This is the left half of an oil-filled axle housing that meets its mirror half at mid-axle; 200 are made a year. From that plane outward, it holds an 80 mm bearing cup at 69 to 82 mm and an axle tube's 90 mm pilot from there to the end face at 86 mm. A swing arm bolts to that face with six M8 screws on a 120 mm circle, the first 30° from vertical, and six 8 mm dowels between them. On top, 106 mm above the axle, half of a 146 × 176 mm carrier sits in a 128 mm pilot, 10 mm deep, with M10 screws 36 mm out and 76 mm to front and rear. Inside turn a 100 mm differential case and, on the vertical axis, a bevel pinion of 58.3 mm radius. When the suspension reaches its stop, with 16.5 kN on a wheel 178 mm out and the arm at 96 mm, the housing bends under 1,350 N·m. It needs level, drain and breather openings and must clear the ground, 202.5 mm below the axle, by 75 mm.

A hollow body with bosses all round would be mostly chips if milled from solid. At 200 a year a sand casting in ductile iron needs only a pattern and a core box, and it is tough enough for shocks from the ground. Outside faces have 1.5° draft from the split.

The wall is about 11 mm at the split, with room for two 6 mm dowels 90.5 mm from the axle. Bending opens the joint at the bottom, so of the seven M8 lugs one is straight below and two are beside it. The lowest still clears the ground by 89 mm. The neck is 62 mm in radius inside, 3.7 mm clear of the pinion.

The arm's screw holes are blind, and a face groove holds an O-ring, so oil stays in. The level plug is at axle height, the drain low at the rear. The neck is bored with both halves bolted together, which keeps the pilot round across the joint.

The model, in build123d:

```python
"""Left housing."""

import math
from build123d import *

LEAD = 0.5  # lead-in chamfer
PITCH = {4: 0.7, 5: 0.8, 6: 1, 8: 1.25, 10: 1.5, 12: 1.75}
CLEAR = {5: 5.5, 6: 6.6, 8: 9, 10: 11, 12: 13.5}
FACE_GROOVE_W, FACE_GROOVE_DEPTH = 3.3, 2  # for O-rings of 2.5 mm cord
TUBE_TAP = 11
DOWEL_D = 8
ARM_X = 86
ARM_HUB_R = 70
BAND_R = 96
BAND_W = 13
DOME_END = 75
LUG_R, LUG_D, LUG_L, LUG_SEAT, LUG_SPOT_D, LUG_ANGLES = 103, 21, 22, 20, 18, (70, 120, 180, 240, 290)
NECK_LUGS = [(78, s * 79) for s in (-1, 1)]  # close under the neck's flange
ROOM_R, ROOM_END, SPLIT_DOWEL_R, SPLIT_DOWEL_D, SPLIT_DOWEL_L = 85, 67, 90.5, 6, 16
SPLIT_DOWEL_SLIP = 0.02
NECK_R, NECK_ROOM_R, NECK_TOP, NECK_FLANGE = 71, 62, 106, 17
CARRIER_W = 146
CARRIER_D = 176
CARRIER_CORNER = 20
CARRIER_PILOT = 128
CARRIER_SPIGOT = 10
CARRIER_SCREWS = [(x, y) for x in (-36, 36) for y in (-76, 76)]
PLUG_Z, PLUG_PAD_R, PLUG_ANGLES, BREATHER = 32, 96, (270, 150), (78, 35)  # level and drain plugs
PLUG_SEAT_R = 94
PLUG_SEAT_D = 21
TUBE_PILOT = 90
TUBE_PCD = 120
TUBE_SCREWS = 6
ARM_DOWELS = TUBE_SCREWS
ARM_DOWEL_HOLE = 11
TUBE_START = 82
END_RING = 96
CASE_BEARING = (55, 80, 17)
UP = (Align.CENTER, Align.CENTER, Align.MIN)
DOWN = (Align.CENTER, Align.CENTER, Align.MAX)
VIA = "via"


def polar(r, angle):
    return r * math.cos(math.radians(angle)), r * math.sin(math.radians(angle))


def circle_of(pcd, count, start=0):
    return [polar(pcd / 2, start + k * 360 / count) for k in range(count)]


TUBE_HOLES = circle_of(TUBE_PCD, TUBE_SCREWS, 30)
HOUSING_DOWEL_HOLES = circle_of(TUBE_PCD, ARM_DOWELS)
LUG_HOLES = [polar(LUG_R, a) for a in LUG_ANGLES] + NECK_LUGS


def outline(corners, plane=Plane.XY):
    """A face through corners (u, v). A third number chamfers the corner, or rounds it if negative; (VIA, u, v) bends a side into an arc."""
    spots = [Vector(*c[1:3]) if c[0] == VIA else Vector(*c[:2]) for c in corners]
    path = []
    for k, corner in enumerate(corners):
        here = spots[k]
        if corner[0] == VIA or len(corner) == 2:
            path.append((here, corner[0] == VIA))
            continue
        back, on = (spots[k - 1] - here).normalized(), (spots[(k + 1) % len(spots)] - here).normalized()
        half, size = math.acos(back.dot(on)) / 2, abs(corner[2])
        leg = size if corner[2] > 0 else size / math.tan(half)
        crest = [] if corner[2] > 0 else [(here + (back + on).normalized() * (size / math.sin(half) - size), True)]
        path += [(here + back * leg, False), *crest, (here + on * leg, False)]
    edges = []
    for k, (start, bent) in enumerate(path):
        (second, arc), (third, _) = path[(k + 1) % len(path)], path[(k + 2) % len(path)]
        if not bent and (second - start).length > 1e-6:
            edges.append(Edge.make_three_point_arc(start, second, third) if arc else Edge.make_line(start, second))
    return plane * Face(Wire(edges))


def hull(*discs):
    """The face that a belt round discs (u, v, radius) encloses; they are given counter-clockwise."""
    ways = []
    for (x0, y0, r0), (x1, y1, r1) in zip(discs, discs[1:] + discs[:1]):
        ways.append(math.degrees(math.atan2(y1 - y0, x1 - x0) - math.acos((r0 - r1) / math.hypot(x1 - x0, y1 - y0))))
    corners = []
    for (x, y, r), start, end in zip(discs, ways[-1:] + ways, ways):
        a, b, c = (polar(r, start + f * ((end - start) % 360)) for f in (0, 0.5, 1))
        corners += [(x + a[0], y + a[1]), (VIA, x + b[0], y + b[1]), (x + c[0], y + c[1])]
    return outline(corners)


def profile(*corners):
    """The half section of a round piece: corners (radius, z)."""
    return outline(corners, Plane.XZ)


def ring_profile(bore, outside, z0, z1, edge=LEAD):
    more = (edge,) if edge else ()
    return profile((bore / 2, z0, *more), (outside / 2, z0, *more), (outside / 2, z1, *more), (bore / 2, z1, *more))


def tapped(d, depth):
    """A blind tapped hole from z = 0 down, with its tap drill two pitches deeper."""
    core, end = round(d - PITCH[d] + 0.01, 1) / 2, -depth - 2 * PITCH[d]
    return Solid.revolve(profile((0, 0), (d / 2, 0), (d / 2, -depth), (core, -depth), (core, end), (0, end - 0.36 * core)), 360, Axis.Z)


def reamed(d, depth):
    """A blind dowel hole from z = 0 down."""
    return Solid.revolve(profile((0, 0), (d / 2, 0), (d / 2, -depth), (d / 2 - 0.1, -depth), (d / 2 - 0.1, -depth - 1), (0, -depth - 1 - 0.18 * d)), 360, Axis.Z)


def plain_hole(d, depth):
    """A blind hole of one size from z = 0 down, with the drill's point."""
    return Solid.revolve(profile((0, 0), (d / 2, 0), (d / 2, -depth), (0, -depth - 0.18 * d)), 360, Axis.Z)


def bore(d, z0, z1, lead0=LEAD, lead1=LEAD):
    """A round opening from z0 up to z1, with a lead-in at either end."""
    low = [(d / 2 + lead0, z0), (d / 2, z0 + lead0)] if lead0 else [(d / 2, z0)]
    high = [(d / 2, z1 - lead1), (d / 2 + lead1, z1)] if lead1 else [(d / 2, z1)]
    return Solid.revolve(profile((0, z0), *low, *high, (0, z1)), 360, Axis.Z)


def facing(point, way):
    """A place at point whose z runs along way."""
    return Plane(origin=point, z_dir=way).location


def housing_room(stock=0.0):
    """What the sand core leaves hollow."""
    split, end = -stock, ARM_X + stock
    with BuildPart() as room:
        with Locations(facing((45, 0, 0), (1, 0, 0))):
            Cylinder(NECK_ROOM_R, NECK_TOP - 45 + 2 * stock, align=UP)
        with Locations((0, 0, split)):
            Box(4 * NECK_TOP, 4 * NECK_TOP, NECK_R, align=DOWN, mode=Mode.SUBTRACT)
        revolve(profile((0, split), (ROOM_R, split), (ROOM_R - 0.3, 12), (VIA, 79, 45), (68, ROOM_END - 3.4), (VIA, 65.4, ROOM_END - 0.9), (62, ROOM_END),
                        (CASE_BEARING[1] / 2 - 2.5, ROOM_END), (CASE_BEARING[1] / 2 - 3.2, end), (0, end)), Axis.Z)
    return room.part


def housing_lug(left, split, place, root):
    """A bolt lug at place, which widens toward root."""
    r = LUG_D / 2 - split * math.tan(math.radians(1.5))
    with BuildPart() as lug:
        extrude(hull((*place, r), (*root, r + 3)).moved(Pos(0, 0, split)), LUG_L - split, dir=(0, 0, 1), taper=1.5)
        fillet(lug.edges().group_by(Axis.Z)[-1], 5.5 if left else 0.8)
    return lug.part


def housing_outside(left, stock=0.0):
    """One half's pattern, drawn along +z from the split; +x is up."""
    split, end, top = -stock, ARM_X + stock, NECK_TOP + stock
    draft = math.tan(math.radians(1.5))
    with BuildPart() as half:
        revolve(profile((0, split), (BAND_R + 0.3, split), (BAND_R - 0.1, BAND_W, -1.5), (BAND_R - 2, BAND_W + 0.5), (VIA, 87, 48), (ARM_HUB_R + 0.5, DOME_END), (ARM_HUB_R + 0.5 - draft * (end - DOME_END), end), (0, end)), Axis.Z)
        with BuildPart(mode=Mode.PRIVATE) as neck:
            with Locations(facing((30, 0, 0), (1, 0, 0))):
                Cylinder(NECK_R, NECK_TOP - 30, align=UP)
            side = CARRIER_D / 2
            extrude(outline([(-side - 1, -10), (side + 1, -10), (side - 1.2, CARRIER_W / 2, -CARRIER_CORNER), (1.2 - side, CARRIER_W / 2, -CARRIER_CORNER)], Plane.YZ.offset(NECK_TOP - NECK_FLANGE - 2)), NECK_FLANGE + 10, dir=(1, 0, 0))
            lean = draft * CARRIER_W / 2
            extrude(outline([(NECK_TOP - NECK_FLANGE, -10), (NECK_TOP - NECK_FLANGE + lean, CARRIER_W / 2), (NECK_TOP - NECK_FLANGE + lean, 90), (0, 90), (0, -10)], Plane.XZ), side + 5, both=True, mode=Mode.SUBTRACT)
            with Locations(facing((30, 0, 0), (1, 0, 0))):
                Cylinder(NECK_R, NECK_TOP - 30, align=UP)
            extrude(outline([(0, split), (top + lean * bool(stock), split), (top, 90), (0, 90)], Plane.XZ), side + 5, both=True, mode=Mode.INTERSECT)
        add(neck.part)
        add([housing_lug(left, split, polar(LUG_R, angle), polar(LUG_R - 20, angle)) for angle in LUG_ANGLES])
        add([housing_lug(left, split, (x, y), (x + 8, y - math.copysign(10, y))) for x, y in NECK_LUGS])
        for angle in PLUG_ANGLES if left else ():
            pad = Plane(origin=(*polar(PLUG_PAD_R, angle), PLUG_Z), x_dir=(*polar(1, angle + 90), 0), z_dir=(*polar(1, angle), 0.026))
            extrude(outline([(-14.2, -PLUG_Z - 5), (14.2, -PLUG_Z - 5), (13, 13, -12), (-13, 13, -12)], pad), 20, dir=-pad.z_dir)
        with Locations((0, 0, split)):
            Box(4 * NECK_TOP, 4 * NECK_TOP, NECK_R, align=DOWN, mode=Mode.SUBTRACT)
    return half.part


def breather_place():
    """On the back of the left half's neck."""
    height, angle = BREATHER
    y, z = polar(NECK_R, angle)
    return facing((height, y, z), (0, y, z))


def plug_places():
    """On the spot faces of the left half's level and drain plugs."""
    return [facing((*polar(PLUG_SEAT_R, a), PLUG_Z), (*polar(1, a), 0)) for a in PLUG_ANGLES]


def split_dowel_hole(left):
    """The dowels are pressed into the left half and slip into the right."""
    return SPLIT_DOWEL_D if left else SPLIT_DOWEL_D + SPLIT_DOWEL_SLIP


left = True

with BuildPart() as half:
    add(housing_outside(left))
    add(housing_room(), mode=Mode.SUBTRACT)
    add(bore(CASE_BEARING[1], ROOM_END, ARM_X, 0, 0), mode=Mode.SUBTRACT)
    add(bore(TUBE_PILOT, TUBE_START - 0.5, ARM_X, 0, LEAD), mode=Mode.SUBTRACT)
    revolve(ring_profile(END_RING, END_RING + 2 * FACE_GROOVE_W, ARM_X - FACE_GROOVE_DEPTH, ARM_X, 0), Axis.Z, mode=Mode.SUBTRACT)
    with Locations(facing((0, 0, 0), (1, 0, 0))):
        add(bore(CARRIER_PILOT, NECK_TOP - CARRIER_SPIGOT - 1, NECK_TOP, 0, LEAD), mode=Mode.SUBTRACT)
    with Locations(*[(x, y, ARM_X) for x, y in TUBE_HOLES]):
        add(tapped(8, TUBE_TAP), mode=Mode.SUBTRACT)  # blind, so that no oil gets past the O-ring
    with Locations(*[facing((NECK_TOP, y, z), (1, 0, 0)) for z, y in CARRIER_SCREWS if z > 0]):
        Hole(10 / 2, NECK_FLANGE + 3)
    with Locations(*LUG_HOLES):
        Hole((8 if left else CLEAR[8]) / 2, LUG_L)
    with Locations(*[facing((0, s * SPLIT_DOWEL_R, 0), (0, 0, -1)) for s in (-1, 1)]):
        add(reamed(split_dowel_hole(left), SPLIT_DOWEL_L / 2 + 0.5), mode=Mode.SUBTRACT)
    with Locations(*[(x, y, ARM_X) for x, y in HOUSING_DOWEL_HOLES]):
        add(plain_hole(DOWEL_D, ARM_DOWEL_HOLE), mode=Mode.SUBTRACT)  # drilled and reamed through the arm
    if left:
        with Locations(*plug_places()):
            Cylinder(PLUG_SEAT_D / 2, 10, align=UP, mode=Mode.SUBTRACT)
            Hole(12 / 2, 20)
        with Locations(breather_place()):
            Hole(8 / 2, 12)
    else:
        with Locations(*[(x, y, LUG_SEAT) for x, y in LUG_HOLES]):
            Cylinder(LUG_SPOT_D / 2, 10, align=UP, mode=Mode.SUBTRACT)  # spot faces

result = half.part
```
